Two identical cranks per toy, 200,000 a year, each turn one detachable arm of a table-top drawing robot by 75° at up to 34 mN·m. Measured outward from the turning axis and up from the table, a crank meets a 5 mm motor shaft with flats 3 mm apart from z 56.5 to 62.5; a bearing with an 8.1 mm bore from z 64.5 to 67.7; the loop of a 0.4 mm wire spring, pulling with up to 2 N at z 56.9, 10 mm behind the axis; and, centred on z 58.5, a blind cap with a floor 56.7 mm out, a bore that narrows from 13.5 to 12.2 mm and two wedges inside, with an 8 x 3 mm magnet to sit against that floor. It swings between a wall top at z 54.5 and a cover at z 62.5, which has a 9.4 mm hole for the journal; the arm's weight loads it with about 25 mN·m in bending and twist, and children will press on its end.

The arm's weight is a light load: even if all 25 mN·m bent a 10 x 5 mm bar with rounded sides (33 mm³), that gives 0.8 MPa. A child's hand is the hard case. The bar is therefore solid and fills most of the slot's height, yet at 40 MPa it still starts to yield at about 27 N on its round head, 49 mm from the hub.

I mould it flat in ABS, with a slide for the round head. The shaft's bore is flatted over 6 mm, with four crush ribs that take up the motor's tolerance. Above it, an 8 mm journal runs in the bearing, so the motor's bush does not carry the overhang alone.

A tail 1.6 mm thick with a 2 mm peg takes the spring. The outer head tapers from 13.4 to 12.2 mm, holds the magnet flush in its face, and has two notches that set the cap's angle while it is bonded.

The part in build123d (millimetres):

```python
"""Crank. The origin is on the turning axis, 58.5 above the table; x runs out along the crank and z up."""

import math
from functools import cache
from build123d import *

FLANGE_T = 2
COVER_Z = 62.5
SHAFT_D = 5
SHAFT_FLATS = 3
SHAFT_Z = (4, 10)
MOTOR_Z = 52.5
CRUSH = 0.1
BEARING_H = 3.2
TAIL_R = 10
TAIL_W = 3.6
TAIL_T = 1.6
HOOK_PEG_D = 2
HOOK_Z = 56.9
BIAS_WIRE = 0.4
ARM_Z = 58.5
ARM_W, ARM_T, CRANK_T = 10, 5.4, 5  # solid, for stiffness in twist
JOURNAL_D, CRANK_FLOAT = 8, 0.5
COLLAR_X = 51.3
SOCKET_L = 6.6
NOSE_GAP = 0.2
COUPLING_WEB = 1
KNOB_D, KNOB_NOSE, KNOB_L = 13.4, 12.2, 4.9
MAGNET_D, MAGNET_T = 8, 3  # sealed in by the cap's floor, through which it pulls the detachable arm's magnet with 4 N
ELBOW_EDGE = 0.7
CRANK_FACE = COLLAR_X + SOCKET_L - NOSE_GAP - COUPLING_WEB
COVER_TOP = COVER_Z + FLANGE_T
ORIGIN = [(0, 0)]
CUT = Mode.SUBTRACT


def outline(points, on=Plane.XZ):
    """A closed sketch through points; a third number rounds that corner."""
    with BuildSketch(on) as sketch:
        with BuildLine():
            Polyline(*[p[:2] for p in points], close=True)
        make_face()
        for p in points:
            if len(p) > 2:
                fillet(sketch.vertices().sort_by_distance((*p[:2], 0))[0], p[2])
    return sketch.sketch


def peg(spots, d, z0, z1, draft=0.5, mode=Mode.ADD, on=Plane.XY):
    """Round bosses or holes, d across at z0, that narrow toward z1 by the draft (or widen, if it is negative)."""
    h = abs(z1 - z0)
    radii = (d / 2, d / 2 - h * math.tan(math.radians(draft)))[:: 1 if z1 > z0 else -1]
    with Locations(*[on.location * Pos(x, y, (z0 + z1) / 2) for x, y in spots]):
        return Cone(*radii, h, mode=mode) if draft else Cylinder(d / 2, h, mode=mode)


def rib(x0, x1, y0, y1, z0, z1, draft=0.6, r=0, mode=Mode.ADD, on=Plane.XY):
    """A rib or pocket with these sides at z0 and corners of radius r."""
    ends = []
    for z, less in ((z0, 0), (z1, abs(z1 - z0) * math.tan(math.radians(draft)))):
        with BuildSketch(on.offset(z)) as end, Locations(((x0 + x1) / 2, (y0 + y1) / 2)):
            size = abs(x1 - x0) - 2 * less, abs(y1 - y0) - 2 * less
            RectangleRounded(*size, r - less) if r else Rectangle(*size)
        ends.append(end.sketch)
    return loft(ends, ruled=True, mode=mode)


def flatted_bore(z0, z1):
    """The seat for a 28BYJ-48's shaft, with its lead-in at z0. Four crush ribs bear on the flats."""
    with BuildSketch(Plane.XY.offset(z0)) as bore:
        Circle(SHAFT_D / 2 + 0.03)
        Rectangle(2 * SHAFT_D, SHAFT_FLATS + 0.06, mode=Mode.INTERSECT)
        with GridLocations(2.4, SHAFT_FLATS - 2 * CRUSH + 1, 2, 2):
            Circle(0.5, mode=CUT)
    extrude(bore.sketch, z1 - z0, mode=CUT)
    with BuildSketch(Plane.XY.offset(z0)) as mouth:
        Circle(SHAFT_D / 2 + 0.25)
        Rectangle(2 * SHAFT_D, SHAFT_FLATS + 0.5, mode=Mode.INTERSECT)
    extrude(mouth.sketch, 0.6, taper=33, mode=CUT)


def bar(x0, x1, t=ARM_T):
    """A straight arm along x with fully rounded sides."""
    with BuildSketch(Plane.YZ.offset(x0)) as section:
        SlotOverall(ARM_W, t)
    extrude(section.sketch, x1 - x0)


def disc(at, d, z0, z1, soft=0):
    """A joint's boss, widest at z = 0, with broken edges. soft: 1 rounds its upper edge, -1 its lower."""
    lean, side = math.tan(math.radians(0.6)), []
    for z, way in ((z0, -1), (z1, 1)):
        r, edge = d / 2 - abs(z) * lean, ELBOW_EDGE
        corner = [(r, z - way * edge / 3, edge), (r - 1.5 * edge, z)] if way == soft else [(r, z - way * 0.25), (r - 0.25, z)]
        side.append([*corner, (0, z)][::way])
    revolve(outline([*side[0], (d / 2, 0), *side[1]], Plane((*at, 0), (1, 0, 0), (0, -1, 0))), Axis((*at, 0), (0, 0, 1)))


def clock_wedges(on, z, way, mode=Mode.ADD):
    """Two wedges in a bonded seat, from its floor at z, and their notches in the knob. They meet without play, so that the arm is bonded level"""
    for s in (1, -1):
        rib(-1.1, 1.1, s * 5.1, s * 7.1, z, z + way * 3, 6, mode=mode, on=on)


def knob(face, way):
    """A coupling's round head, whose face at x = face looks along way. It holds a magnet."""
    back = face - way * KNOB_L
    side = [(face, 0), (face, KNOB_NOSE / 2 - 0.3), (face - way * 0.3, KNOB_NOSE / 2), (back + way * 0.3, KNOB_D / 2), (back, 0)]
    revolve(outline(side, Plane.XY), Axis.X)
    peg(ORIGIN, MAGNET_D + 0.05, face, face - way * MAGNET_T, 0, CUT, Plane.YZ)
    clock_wedges(Plane.YZ, face, -way, CUT)


@cache
def make_crank():
    seat, tip, top = MOTOR_Z + SHAFT_Z[0] - ARM_Z, MOTOR_Z + SHAFT_Z[1] - ARM_Z, COVER_TOP + BEARING_H + 0.5 - ARM_Z
    tail, roof = HOOK_Z - BIAS_WIRE / 2 - ARM_Z, COVER_Z - ARM_Z
    with BuildPart() as crank:
        bar(0, CRANK_FACE - KNOB_L + 1, CRANK_T)
        disc((0, 0), ARM_W + 1, tail - TAIL_T, roof - CRANK_FLOAT)
        peg(ORIGIN, JOURNAL_D, top, top - 3.2, 0)
        peg(ORIGIN, JOURNAL_D, top - 3.2, 0, -2)
        chamfer(crank.edges().sort_by(Axis.Z)[-1], 0.4)
        rib(-TAIL_R - TAIL_W / 2, 0, -TAIL_W / 2, TAIL_W / 2, tail, tail - TAIL_T, 1, TAIL_W / 2 - 0.1)  # the bias spring's tail
        peg([(-TAIL_R, 0)], HOOK_PEG_D, tail, roof - CRANK_FLOAT / 2)
        rib(-1.4, 1.4, -1.4, 1.4, 0, KNOB_D / 2, 1, on=Plane.XZ)  # the gate's tab
        knob(CRANK_FACE, 1)
        peg(ORIGIN, SHAFT_D + 0.6, seat, tail - TAIL_T, -10, CUT)
        flatted_bore(seat, tip)
        peg(ORIGIN, SHAFT_D + 0.2, tip, top, -1, CUT)
    return crank.part


result = make_crank()
```
